Nine times in a drone's landing gear, one 20 x 1 mm tube meets another at a right angle: legs on skids, braces on legs, and a camera's stub on a leg. One fitting must serve all nine. From the axis of the tube that runs through, the other tube's end stands 12.5 mm away. M3 bolts cross both tubes square to the plane they form, one on the through tube's axis and one through the other tube, 28 mm from that axis. On the skids, foam 36 mm across touches the ground, so the fitting must stay within 17 mm of the skid's axis on that side. A hard landing sends 221 N through it, 20° off the joining tube's line. It lives outdoors in spray, and 2,700 are used a year.

With 2,700 alike a year a mould pays, and PA6-GF30 is strong and doesn't corrode.

Both bores are 20.2 mm, an easy push fit on the tube. The through part is 26 mm across and 28 mm long, so it stays 4 mm inside the limit over the ground. The branch is 25 mm across and ends 38 mm from the through axis, which gives the joining tube 25.5 mm of hold.

That tube seats on a floor 12.5 mm from the axis. The landing load along it is 221 x cos 20° = 208 N, or 3.5 MPa on the tube's end face. The bolts only keep the tubes from sliding and turning.

The mould opens along the bolts, so its halves form the 3.4 mm holes and the flat seats for head and nut, 24.4 mm apart. Three slides form the bores.

The part in CadQuery (millimetres):

```python
"""Tee."""

import cadquery as cq

M3_CLEAR = 3.4
TEE_D = 25
TEE_BORE = 20.2
TEE_RUN = 28
TEE_BRANCH = 38
TEE_STOP = 12.5
TEE_BOLT = 28
TEE_GRIP = 24.4

run = cq.Workplane("XZ").circle(TEE_D / 2 + 0.5).extrude(TEE_RUN / 2, both=True)
branch = cq.Workplane("XY").circle(TEE_D / 2).extrude(TEE_BRANCH)

# both bores take 20 mm tube
run_bore = cq.Workplane("XZ").circle(TEE_BORE / 2).extrude(TEE_RUN / 2, both=True)
branch_bore = cq.Workplane("XY").workplane(offset=TEE_STOP).circle(TEE_BORE / 2).extrude(TEE_BRANCH)

p = run.union(branch).cut(run_bore).cut(branch_bore)
p = (
    p.edges("%CIRCLE")
    .filter(lambda e: abs(e.radius() - TEE_BORE / 2) < 0.01 and abs(e.Center().z - TEE_STOP) > 1)
    .chamfer(0.5)
)

bolts = (
    cq.Workplane("YZ")
    .pushPoints([(0, 0), (0, TEE_BOLT)])
    .circle(M3_CLEAR / 2)
    .extrude((TEE_D + 2) / 2, both=True)
)
p = p.cut(bolts)

# flat seats for head and nut
for z in (0, TEE_BOLT):
    for side in (1, -1):
        seat = cq.Solid.makeCone(4, 4.3, 1, cq.Vector(side * TEE_GRIP / 2, 0, z), cq.Vector(side, 0, 0))
        p = p.cut(cq.Workplane(obj=seat))

result = p
```
